Holds a 3 g camera above the flight board of an indoor racing drone. It and the camera must come off by hand. Datum: board centre, top face z = 0, front −y; mm.

- Posts: four, 3.1 diameter, on both axes 18.0 from centre. Heads 3.7, undersides at z = 1.2, coned above to 2.7. A barb fills each post's inboard side below the head.
- Board parts: up to 1.7 high within 11.5 of centre, 0.7 out to 14; bare beyond 16.5.
- Camera: lens axis through (0, −5.6, 11.3), 15 degrees up. The 6.5 barrel is free from 0.8 behind that point to 1.4 ahead.
- Sensor board: 0.8 thick, 14 wide, front face 3.9 behind the point, foot 5.5 below the axis.
- Transmitter board: 7.5 to 8.5 behind, foot 4.4 below the axis.
- Loads: 0.3 N in a landing; 2.5 N on the camera's top buttons.
- 200 a year.

Both joints are snaps, so the material must stay springy: PETG, printed with the eyes on the bed and a low support under the arch.

Four loops of 1.2 x 1 mm bar end in eyes 4.0 mm wide and open inward, which leaves the barbs free. Each eye rides down its post's cone and catches 0.3 mm under the head's outboard edge. Between the posts the bars arch 2 mm over the board, 0.3 mm above its tallest parts.

Two leaning cheeks grip the barrel in a 6.3 mm bore with a 5.9 mm entry. A 3.6 mm slit parts them, and the 2 mm high bridge below it is their spring. I estimate that they open at about 4 N, to be tested.

A barrel alone could tilt. Two ribs therefore run back from the cheeks, with 1.0 mm slots for the sensor board's foot that set the 15 degrees. The transmitter board stands on the same ribs. A button press still tilts the camera slightly, and it springs back.

The part in FreeCAD (millimetres):

```python
"""Camera mount."""

import FreeCAD as App
import Part
from FreeCAD import Vector
import math

BOARD_PATTERN = 25.5  # standard whoop board pattern, turned 45 degrees
POST_AT = BOARD_PATTERN / math.sqrt(2)
FOOT_H = 2
CAN_L = 15
COLLAR_H = 6.2
LIP_ABOVE = 0.2
LEAD_IN = 0.3
STRUT_H = 4.6
HEAD_D = 3.7
CATCH = 0.3
POST_D = HEAD_D - 2 * CATCH
HOLDER_T = 0.8
BOARD_T = 0.8
MOUNT_T, MOUNT_BAR, MOUNT_RISE, MOUNT_BLEND = 1, 1.2, 2, 0.4
EYE_D = HEAD_D + 0.3  # each eye rides down the cone of its head, and snaps in under its outboard edge
EYE_AT = POST_AT - (EYE_D - POST_D) / 2
ARCH_FROM, ARCH_TO = 11.5, 16.5  # beyond the arch the bars lie flat on the board's ears
MOUNT_HALF_W, MOUNT_SIDE_FRONT, MOUNT_SIDE_REAR = 7.4, -3.9, 2.5  # middles of its bars
MOUNT_FRONT, MOUNT_FRONT_HALF_W, MOUNT_REAR, MOUNT_REAR_HALF_W = -8.1, 4.1, 7.4, 3.2
CHEEK_T, CHEEK_HALF_W, CHEEK_FLAT, CHEEK_BACK = 1.3, 8.4, 4.4, -4.2
CHEEK_SHOULDER, CHEEK_TOP, CHEEK_TOP_HALF_W = 9, 13.8, 5
JAW_GAP, JAW_GRIP, CHEEK_SLIT = 5.9, 0.2, 3.6
BRIDGE_H, BRIDGE_R = 2, 1  # the bridge under the slit is the spring of the two cheeks, which open at 4 N
BUTTRESS_BACK = -5.8  # an upright back thickens the leaning wall toward the bridge
RUNNER_T, RUNNER_FRONT, RUNNER_REAR = 1.2, (6.6, -5.4), (1.2, MOUNT_REAR)  # two ribs that both camera boards stand on
RUNNER_HEEL, RUNNER_SLOPE_TO, SLOT_PLAY = 0.5, 4.5, 0.2  # a slot in each takes the sensor board's foot and sets the uptilt
CAN_TOP_Z = FOOT_H + CAN_L
FRAME_Z = CAN_TOP_Z + LIP_ABOVE - COLLAR_H
BOARD_Z = FRAME_Z + STRUT_H + HOLDER_T
MOUNT_Z = BOARD_Z + BOARD_T
CAMERA_Y, CAMERA_Z, UPTILT = -5.6, 28.5, 15
BARREL_D = 6.5
CAMERA_W = 14
SENSOR_BOARD_FOOT = -5.5
SENSOR_BOARD_FRONT = -3.9
SENSOR_BOARD_T = 0.8
HEADER_L = 2.8
VTX_FOOT = -4.4
VTX_T = 1
SENSOR_BOARD_BACK = SENSOR_BOARD_FRONT - SENSOR_BOARD_T
VTX_FRONT = SENSOR_BOARD_BACK - HEADER_L
VTX_BACK = VTX_FRONT - VTX_T


def polygon(points):
    """A flat face with the points as its corners."""
    return Part.Face(Part.makePolygon(points + points[:1]))


def rounded(points, radii):
    """A closed wire round the points, with each corner rounded to its radius."""
    arcs = []
    for i, (point, radius) in enumerate(zip(points, radii)):
        back = (points[i - 1] - point).normalize()
        ahead = (points[(i + 1) % len(points)] - point).normalize()
        angle = back.getAngle(ahead) / 2
        reach = radius / math.tan(angle)
        inward = (back + ahead).normalize()
        arcs.append((point + back * reach, point + inward * (radius / math.sin(angle) - radius), point + ahead * reach))
    edges = []
    for arc, following in zip(arcs, arcs[1:] + arcs[:1]):
        edges += [Part.Arc(*arc).toShape(), Part.LineSegment(arc[2], following[0]).toShape()]
    return Part.Wire(edges)


def loop(post, left, right, bar, eye_d):
    """Two bars that run from the points left and right and close in an eye round a post."""
    post, left, right = Vector(*post), Vector(*left), Vector(*right)
    faces = []
    for grow, radius in ((bar / 2, eye_d / 2 + bar), (-bar / 2, eye_d / 2)):
        across = (right - left).normalize() * grow
        ends, touches = (left - across, right + across), []
        for end, turn in zip(ends, (-1, 1)):
            away = end - post
            swing = math.degrees(math.atan2(math.sqrt(away.Length ** 2 - radius ** 2), radius))
            toward = App.Rotation(Vector(0, 0, 1), turn * swing).multVec(away)
            touches.append(post + toward.normalize() * radius)
        bars = Part.makePolygon([touches[0], ends[0], ends[1], touches[1]])
        eye = Part.Arc(touches[1], post + post * (radius / post.Length), touches[0]).toShape()
        faces.append(Part.Face(Part.Wire(bars.Edges + [eye])))
    return faces[0].cut(faces[1])


def camera_plane(origin_z):
    """The camera's own frame, with heights counted from origin_z."""
    return App.Placement(Vector(0, CAMERA_Y, CAMERA_Z - origin_z), App.Rotation(Vector(1, 0, 0), 90 - UPTILT))


def cheeks():
    """The two walls that clamp the lens barrel: square to the lens in the middle, folded back at both sides."""
    lens = camera_plane(MOUNT_Z)
    lean = math.tan(math.radians(UPTILT))
    plans = []
    for height in (MOUNT_RISE, CHEEK_TOP):
        y = CAMERA_Y + (height - lens.Base.z) * lean
        half = [(CHEEK_FLAT + 0.3, y - CHEEK_T / 2), (CHEEK_HALF_W, CHEEK_BACK - CHEEK_T / 2),
                (CHEEK_HALF_W - 0.3, CHEEK_BACK + CHEEK_T / 2 + 0.2), (CHEEK_FLAT - 0.3, y + CHEEK_T / 2)]
        corners = half + [(-px, py) for px, py in reversed(half)]
        plans.append(rounded([Vector(px, py, height) for px, py in corners], [4, 0.4, 0.4, 4] * 2))
    wall = Part.makeLoft(plans, True, True)

    middle = CAMERA_Y + (MOUNT_RISE - lens.Base.z) * lean
    buttress = polygon([Vector(-CHEEK_FLAT, middle, MOUNT_RISE), Vector(-CHEEK_FLAT, BUTTRESS_BACK, MOUNT_RISE),
                        Vector(-CHEEK_FLAT, BUTTRESS_BACK, MOUNT_RISE + (BUTTRESS_BACK - middle) / lean)])
    wall = wall.fuse(buttress.extrude(Vector(2 * CHEEK_FLAT, 0, 0))).removeSplitter()

    # the shoulders rise upright and round off toward the top
    start = Vector(CHEEK_HALF_W + 0.1, 0, CHEEK_SHOULDER)
    end = Vector(CHEEK_TOP_HALF_W, 0, CHEEK_TOP + 0.1)
    dx, dz = start.x - end.x, end.z - start.z
    radius = (dx ** 2 + dz ** 2) / (2 * dx)
    angle = math.atan2(dz, radius - dx) / 2
    on_arc = start + Vector(radius * (math.cos(angle) - 1), 0, radius * math.sin(angle))
    outside = Part.makePolygon([start, Vector(CHEEK_HALF_W + 1, 0, CHEEK_SHOULDER),
                                Vector(CHEEK_HALF_W + 1, 0, CHEEK_TOP + 0.1), end])
    shoulder = Part.Face(Part.Wire(outside.Edges + [Part.Arc(end, on_arc, start).toShape()]))
    shoulder = shoulder.extrude(Vector(0, -CAMERA_W, 0))

    # the jaws: round below, open to the top
    grip, gap, z = (BARREL_D - JAW_GRIP) / 2, JAW_GAP / 2, -2 * CHEEK_T
    mouth = math.sqrt(grip ** 2 - gap ** 2)
    sides = Part.makePolygon([Vector(gap, mouth, z), Vector(gap, 1.9, z), Vector(gap + 1, 3.6, z),
                              Vector(-gap - 1, 3.6, z), Vector(-gap, 1.9, z), Vector(-gap, mouth, z)])
    barrel = Part.Arc(Vector(-gap, mouth, z), Vector(0, -grip, z), Vector(gap, mouth, z)).toShape()
    jaws = Part.Face(Part.Wire(sides.Edges + [barrel])).extrude(Vector(0, 0, 4 * CHEEK_T))
    jaws.Placement = lens

    low, high = MOUNT_RISE + BRIDGE_H, MOUNT_RISE + BRIDGE_H + CHEEK_TOP
    slit = rounded([Vector(-CHEEK_SLIT / 2, 0, low), Vector(CHEEK_SLIT / 2, 0, low),
                    Vector(CHEEK_SLIT / 2, 0, high), Vector(-CHEEK_SLIT / 2, 0, high)], [BRIDGE_R] * 4)
    slit = Part.Face(slit).extrude(Vector(0, -CAMERA_W, 0))

    for tool in (shoulder, shoulder.mirror(Vector(0, 0, 0), Vector(1, 0, 0)), jaws, slit):
        wall = wall.cut(tool)
    return wall.removeSplitter()


def runners():
    """Two ribs from the cheeks to the rear bar. The sensor board stands in their slots, the transmitter on their backs."""
    lens = camera_plane(MOUNT_Z)
    across = Vector(-CAMERA_W, 0, 0)
    side = lambda y, z: lens.multVec(Vector(0, y, z)) + across
    front, back = SENSOR_BOARD_FRONT + SLOT_PLAY / 2, SENSOR_BOARD_BACK - SLOT_PLAY / 2
    profile = polygon([Vector(-CAMERA_W, CAMERA_Y - 1, MOUNT_RISE), Vector(-CAMERA_W, MOUNT_REAR, MOUNT_RISE),
                       Vector(-CAMERA_W, MOUNT_REAR, MOUNT_RISE + MOUNT_T), Vector(-CAMERA_W, RUNNER_SLOPE_TO, MOUNT_RISE + MOUNT_T),
                       side(VTX_FOOT, VTX_BACK - RUNNER_HEEL), side(VTX_FOOT, back - LEAD_IN), side(VTX_FOOT - LEAD_IN, back),
                       side(SENSOR_BOARD_FOOT, back), side(SENSOR_BOARD_FOOT, front),
                       side(VTX_FOOT - LEAD_IN, front), side(VTX_FOOT, front + LEAD_IN), side(VTX_FOOT, 0)])
    strip = polygon([Vector(x + way * RUNNER_T / 2, y) for (x, y), way in
                     ((RUNNER_FRONT, -1), (RUNNER_FRONT, 1), (RUNNER_REAR, 1), (RUNNER_REAR, -1))])
    rib = profile.extrude(Vector(2 * CAMERA_W, 0, 0)).common(strip.extrude(Vector(0, 0, CHEEK_TOP)))
    return [rib, rib.mirror(Vector(0, 0, 0), Vector(1, 0, 0))]


front, rear = (MOUNT_FRONT_HALF_W, MOUNT_FRONT), (MOUNT_REAR_HALF_W, MOUNT_REAR)
side_front, side_rear = (MOUNT_HALF_W, MOUNT_SIDE_FRONT), (MOUNT_HALF_W, MOUNT_SIDE_REAR)
flip = lambda p: (-p[0], p[1])
loops = [loop((0, -EYE_AT), front, flip(front), MOUNT_BAR, EYE_D), loop((0, EYE_AT), flip(rear), rear, MOUNT_BAR, EYE_D),
         loop((EYE_AT, 0), side_rear, side_front, MOUNT_BAR, EYE_D), loop((-EYE_AT, 0), flip(side_front), flip(side_rear), MOUNT_BAR, EYE_D)]
half = [front, side_front, side_rear, rear]
wall, ribs = cheeks(), runners()

up = Vector(0, 0, MOUNT_RISE + MOUNT_T)
middle = polygon([Vector(*p) for p in half + [flip(p) for p in reversed(half)]])
outer = middle.makeOffset2D(MOUNT_BAR / 2, join=2).extrude(up)
inner = middle.makeOffset2D(-MOUNT_BAR / 2, join=2).extrude(up)
mount = outer.multiFuse([bars.extrude(up) for bars in loops]).cut(inner).removeSplitter()
corners = [e for e in mount.Edges if e.BoundBox.ZLength > MOUNT_RISE
           and math.hypot(e.CenterOfMass.x, e.CenterOfMass.y) < ARCH_TO - 4]
mount = mount.makeFillet(MOUNT_BLEND, corners)

# the bars arch over the board's chips
arch = [(0, MOUNT_RISE), (ARCH_FROM, MOUNT_RISE), (ARCH_TO, 0), (POST_AT + HEAD_D, 0)]
section = polygon([Vector(r, 0, z) for r, z in arch] + [Vector(r, 0, z + MOUNT_T) for r, z in reversed(arch)])
mount = mount.common(section.revolve(Vector(0, 0, 0), Vector(0, 0, 1), 360))

lead_in = Part.makeCone(EYE_D / 2 + LEAD_IN, EYE_D / 2 - LEAD_IN, 2 * LEAD_IN, Vector(-EYE_AT, 0, 0))
for turn in (0, 90, 180, 270):
    mount = mount.cut(lead_in.rotated(Vector(0, 0, 0), Vector(0, 0, 1), turn))

result = mount.multiFuse([wall] + ribs).removeSplitter()
Part.show(result)
```
